A pane of glass on a lifter is turned by this gear at up to 1.5 rpm, in either direction. Its pinion has 18 teeth of module 2.5 at a pressure angle of 20 degrees and runs 192.5 mm from the gear's axis. The gear centres on an 89.95 mm spigot and is held to a bearing by twelve M8 screws on a 112 mm circle. On its front face a flat hub plate is fixed with four M12 bolts, 70 mm to each side of the axis and 52 mm above and below, so nothing may stand proud there. Torque is 640 N m rated and 950 N m at peak. The teeth are greased but open to site dust, and 60 gears are made a year.

The centre distance sets the tooth count: 2 x 192.5 / 2.5 - 18 = 136, so the pitch diameter is 340 mm. At 640 N m the teeth carry 640 / 0.17 = 3,760 N. On a 20 mm face I estimate about 900 MPa on the flanks, still to be tested, and soft C45 would pit. The teeth are induction hardened, and their roots are rounded to 0.75 mm against cracks in the quench.

The blank is laser cut from plate, then bored, and hobbed true to the bore. Hardening may move the bore, so it is ground to 90 mm afterwards. Zinc plating follows, with baking to drive out hydrogen.

Six curved windows take out nearly 5 kg that the lifter would otherwise carry at its tip. They leave 14.9 mm of rim under the teeth.

The M8 heads sink 8.6 mm into counterbores, so the hub plate lies flat. The four M12 threads are cut in the gear itself, which saves nuts behind it.

The model, in build123d:

```python
"""Ring gear, about the z axis, with its front face at z = 20. On the lifter x points down and y to the side."""

import math
from build123d import *

CLEAR = {3: 3.4, 4: 4.5, 5: 5.5, 6: 6.6, 8: 9, 10: 11, 12: 13.5}  # clearance holes, ISO 273
RING_SCREWS = 12
HEAD_BEARING = dict(bore=90, outside=210, width=25, pitch=147.5, roller=10, inner_pcd=112, outer_pcd=187, screw=8, head=14, sink=8.6)
MODULE = 2.5
GEAR_TEETH = 136
BACKLASH = 0.2
GEAR_T = 20
GEAR_ROOT_R = 0.3 * MODULE  # the ring gear's teeth are hardened down to their rounded roots, and run in grease
GEAR_WINDOWS = (6, 102, 152, 42)  # count, inner and outer radius, degrees; two thirds of these lie between the centres of a window's round ends, and the whole opening spans about 51
HUB_BOLTS = [(y, z) for y in (-70, 70) for z in (-52, 52)]


def holes(d, *places):
    with Locations(*places):
        Circle(d / 2, mode=Mode.SUBTRACT)


def circle_of(pcd, count, start=0, centre=(0, 0)):
    turns = [math.radians(start + 360 * k / count) for k in range(count)]
    return [(centre[0] + pcd / 2 * math.cos(t), centre[1] + pcd / 2 * math.sin(t)) for t in turns]


def gear_outline(teeth, root_r=0):
    """Adds a spur gear of 20 degrees pressure angle to the sketch, with a tooth on the x axis."""
    pitch = MODULE * teeth / 2
    base, root, tip = pitch * math.cos(math.radians(20)), pitch - 1.25 * MODULE, pitch + MODULE

    def involute(r):
        return math.sqrt(r * r / base ** 2 - 1) - math.acos(base / r)

    def flank(r, k, side):
        turn = 2 * math.pi * k / teeth + side * ((math.pi * MODULE / 2 - BACKLASH) / (2 * pitch) + involute(pitch) - involute(max(r, base)))
        return Vector(r * math.cos(turn), r * math.sin(turn))

    low, edges = max(base, root), []
    for k in range(teeth):
        floor, walls = Edge.make_line(flank(root, k, 1), flank(root, k + 1, -1)), []
        for tooth, side in ((k, 1), (k + 1, -1)):
            walls.append(Edge.make_three_point_arc(*(flank(r, tooth, side) for r in (low, pitch, tip))))
            if low > root:
                walls.append(Edge.make_line(flank(root, tooth, side), flank(low, tooth, side)))
        gap = Wire.combine([floor, *walls])[0]
        if root_r:
            gap = gap.fillet_2d(root_r, gap.vertices().sort_by_distance((0, 0, 0))[:2])
        edges += [Edge.make_three_point_arc(flank(tip, k, -1), flank(tip, k, 0), flank(tip, k, 1)), *gap.edges()]
    face = Face(Wire.combine(edges)[0])
    add(face if face.normal_at().Z > 0 else -face)


teeth = True

count, inner, outer, span = GEAR_WINDOWS
with BuildPart() as gear:
    with BuildSketch():
        gear_outline(GEAR_TEETH, GEAR_ROOT_R) if teeth else Circle(MODULE * (GEAR_TEETH + 2) / 2)
        holes(HEAD_BEARING["bore"], (0, 0))
        with PolarLocations(0, count):
            SlotArc(Edge.make_circle((inner + outer) / 2, start_angle=-span / 3, end_angle=span / 3), outer - inner, mode=Mode.SUBTRACT)
        holes(12, *[(z, y) for y, z in HUB_BOLTS])
    extrude(amount=GEAR_T)
    with Locations(*[(x, y, GEAR_T) for x, y in circle_of(HEAD_BEARING["inner_pcd"], RING_SCREWS)]):
        CounterBoreHole(CLEAR[8] / 2, HEAD_BEARING["head"] / 2, HEAD_BEARING["sink"])

result = gear.part
```
